- Ends the earthing rope that hangs in a solvent waste bottle: makes contact with the liquid, weighs the rope down and keeps its strands together.
- Rope: 0.9 mm, 7x19, bare stainless 316. Its end is the datum; the part belongs there, on the same axis.
- For service it must pass lengthwise through a straight 5 mm hole.
- With the cap on a bench it lies inside a skirt about 81 mm across.
- It carries only its own weight and static charge.
- Always wet: methanol, acetonitrile, water, dilute acids.
- 3,000 needed per year.

A short thick tube does all three jobs. I cut it from 316, the same steel as the rope, so the two don't form a galvanic pair in the acids.

The 1 mm bore slips over the 0.9 mm rope, and the 1 mm wall gives metal to crimp. That makes 3 mm outside, which leaves 1 mm a side in the 5 mm hole.

At 30 mm long it covers the cut strands, lies easily inside the skirt and offers about 280 mm² to the liquid. It weighs 1.5 g, which is enough for a limp rope.

CAD program (FreeCAD, mm):

```python
"""Dip electrode."""

import FreeCAD as App
import Part
from FreeCAD import Vector

ELECTRODE_D, ELECTRODE_WALL, ELECTRODE_L = 3, 1, 30
d = ELECTRODE_D
wall = ELECTRODE_WALL
length = ELECTRODE_L

outer = Part.makeCylinder(d / 2, length)
bore = Part.makeCylinder(d / 2 - wall, length)

result = outer.cut(bore)
Part.show(result)
```
